Please design the wear ring that keeps a steel piston off the wall of its cylinder. The cylinder is hard-anodised aluminium, 25 mm across and greased. The piston is 24.8 mm across, with a groove 4 mm wide and 22 mm across at its floor, 1.5 mm from each end.

A rack on the piston pushes it sideways: the worst ring carries under 500 N while the load is braked, and far less otherwise. Speed is 80 mm/s over a 39 mm stroke, at 5 to 60 °C. Sealing is done elsewhere. The ring has to go over the end of the piston by hand. Each module takes four, so we need 6,000 a year, and there is no budget for a mould.

A 500 N side load on 3.9 x 25 mm of projected area is about 5 MPa, which acetal carries on a greased, hard surface. It is turned from tube, since a mould is out.

The ring measures 24.94 mm outside and 22 mm inside. That leaves 0.03 mm to the cylinder all round, while the steel has 0.1 mm, so the ring touches first. At 3.9 mm wide it has 0.1 mm of play in its groove.

It must open to pass the 24.8 mm end of the piston, so it is slit. The slit is 1.2 mm wide and runs at 45 degrees. Its two ends then overlap along the stroke, and no strip of the cylinder is left without support. The gap also gives the plastic room to grow when warm.

The part in CadQuery (millimetres):

```python
"""Guide band. Split wear ring; origin in its middle."""

import cadquery as cq

BAND_GROOVE = (22, 4)
GUIDE_D, GUIDE_W, GUIDE_SLIT, GUIDE_SLIT_ANGLE = 24.94, 3.9, 1.191, 45

slit = (
    cq.Workplane("YZ")
    .transformed(rotate=(0, 0, GUIDE_SLIT_ANGLE))
    .rect(GUIDE_SLIT, 3 * GUIDE_W)
    .extrude(GUIDE_D)
)

band = (
    cq.Workplane("XY")
    .circle(GUIDE_D / 2)
    .circle(BAND_GROOVE[0] / 2)
    .extrude(GUIDE_W / 2, both=True)
    .cut(slit)
)

result = band
```
